A planetary stage needs its fixed internal gear, which is also the open-air barrel between motor and output flange. Datum: z = 0 at the motor's joint; the flange's joint is at z = 24.

- Mesh: three planets of 18 teeth, module 0.8, 20°, unshifted, on a 12.3 mm radius at z = 3.2 to 11.2. The ratio needs 48 teeth here, with 0.12 mm of backlash.
- Motor end: a 41.96 mm spigot 2 mm long, then a loose thrust plate, 41.6 mm across and 1 mm thick.
- Flange end: a 41.96 mm spigot 2 mm long, then a 40 mm hub that reaches 6.5 mm in.
- A carrier disc, 34.5 mm across, turns at z = 11.9 to 16.9 and must pass through the teeth.
- Four M3 screws pass at radius 24.5, 45°; a 3 mm dowel enters 4 mm from each end at radius 24.5, 0°.
- Load: 41 N at each planet, 2.4 N m in all, when the output jams.
- Damp, dusty air; 5,000 a year.

Teeth and barrel in one piece call for steel: 42CrMo4, turned, drilled, broached, and nickel plated because its outside is bare to the air.

The recess at each end is 42 mm across, just over the tooth roots at 41.0 mm, so the broach runs straight through and the spigots never touch a tooth. The rear recess is 3.05 mm deep, which leaves the thrust plate 0.05 mm of play. The front one is 7 mm deep and clears the hub by 0.5 mm. That leaves 13.95 mm of teeth for planets 8 mm wide.

The teeth are shifted by 0.4 module to suit the 12.3 mm radius, and their 37.8 mm bore passes the carrier disc.

An outside of 57 mm leaves 2.3 mm of metal outside each screw hole; toward the recesses there is 1.8 mm. The dowel hole is 3.2 mm, free on its pins, so the spigots alone centre the ring. Under 41 N a tooth sees about 41 / (8 x 0.8 x 0.4) = 16 MPa in bending.

The part in CadQuery (millimetres):

```python
"""Ring gear."""

import math
import cadquery as cq

LEAD = 0.4  # lead-in chamfer of seats and spigots
M3_CLEAR = 3.4
REAR_T = 4.5
HOUSING_L = 48.5
FRONT_T = 6
COLLAR_T = 1
BARREL_D, BARREL_L = 57, 24
S_HOUSING = REAR_T
S_FRONT = S_HOUSING + HOUSING_L
S_RING = S_FRONT + FRONT_T + COLLAR_T
S_NECK = S_RING + BARREL_L
MODULE, PRESSURE_ANGLE, BACKLASH, ROOT_R = 0.8, 20, 0.06, 0.25  # 0.12 in each mesh: the carrier may stand 0.09 off centre
RING_Z = 48
SHIFT = 0.4  # of sun and ring
PLANET_W = 8
PLANET_PLAY = 0.2
RING_BORE = 37.8
RECESS_D, GEAR_SPIGOT_L = 42, 2
THRUST_T = 1
REAR_RECESS_L = GEAR_SPIGOT_L + THRUST_T + 0.05
WASHER_T = 0.5
GEAR_SCREW_R = 24.5
GEAR_SCREW_ANGLE = 45
DOWEL_ANGLE = 0
DOWEL_FREE = 3.2
S_THRUST = S_RING + GEAR_SPIGOT_L
S_PLANET = S_THRUST + THRUST_T + PLANET_PLAY
S_WASHER = S_PLANET + PLANET_W + PLANET_PLAY
S_CARRIER = S_WASHER + WASHER_T
DISC_T = 5
SHOULDER_L = 0.6
S_OUT_BEARING = S_CARRIER + DISC_T + SHOULDER_L
FLANGE_HUB_L = S_NECK - S_OUT_BEARING
FRONT_RECESS_L = FLANGE_HUB_L + 0.5


def polar(radius, angle):
    return radius * math.cos(math.radians(angle)), radius * math.sin(math.radians(angle))


def flank(teeth, shift, backlash, radii):
    """(radius, angle from the tooth's middle) of an involute flank."""
    alpha = math.radians(PRESSURE_ANGLE)
    base = MODULE * teeth / 2 * math.cos(alpha)
    half = (math.pi / 2 + 2 * shift * math.tan(alpha) - backlash / MODULE) / teeth + math.tan(alpha) - alpha
    rolls = [math.acos(min(base / r, 1)) for r in radii]
    return [(r, math.degrees(half - math.tan(a) + a)) for r, a in zip(radii, rolls)]


def ring_gap():
    """(radius, angle) of three points on one flank of a gap in the ring, and the root's radius."""
    root = MODULE * (RING_Z / 2 + 1.25 + SHIFT)
    inner, outer = RING_BORE / 2, root - ROOT_R / 2
    return flank(RING_Z, SHIFT, -BACKLASH, [inner, (inner + outer) / 2, outer]), root


def ring_outline():
    """The toothed opening of the ring; a gap lies on +x."""
    side, root = ring_gap()
    (inner, a_inner), (mid, a_mid), (outer, a_outer) = side
    pitch = 360 / RING_Z
    outline = cq.Workplane("XY").moveTo(*polar(inner, -a_inner))
    for middle in (k * pitch for k in range(RING_Z)):
        outline = (
            outline
            .threePointArc(polar(mid, middle - a_mid), polar(outer, middle - a_outer))
            .threePointArc(polar(root, middle), polar(outer, middle + a_outer))
            .threePointArc(polar(mid, middle + a_mid), polar(inner, middle + a_inner))
            .threePointArc(polar(inner, middle + pitch / 2), polar(inner, middle + pitch - a_inner))
        )
    return outline.close()


GEAR_SCREWS = [polar(GEAR_SCREW_R, GEAR_SCREW_ANGLE + 90 * k) for k in range(4)]
DOWEL = polar(GEAR_SCREW_R, DOWEL_ANGLE)

# recesses for the spigots, teeth and screw holes
ring = (
    cq.Workplane("XY")
    .circle(BARREL_D / 2)
    .extrude(BARREL_L)
    .faces("<Z").workplane(origin=(0, 0, 0))
    .circle(RECESS_D / 2)
    .cutBlind(-REAR_RECESS_L)
    .faces(">Z").workplane(origin=(0, 0, 0))
    .circle(RECESS_D / 2)
    .cutBlind(-FRONT_RECESS_L)
    .faces("<Z or >Z").edges()
    .chamfer(LEAD)
    .cut(ring_outline().extrude(BARREL_L))
    .faces(">Z").workplane(origin=(0, 0, 0))
    .pushPoints(GEAR_SCREWS)
    .hole(M3_CLEAR)
    .faces(">Z").workplane(origin=(0, 0, 0))
    .pushPoints([DOWEL])
    .hole(DOWEL_FREE)
)

result = ring
```
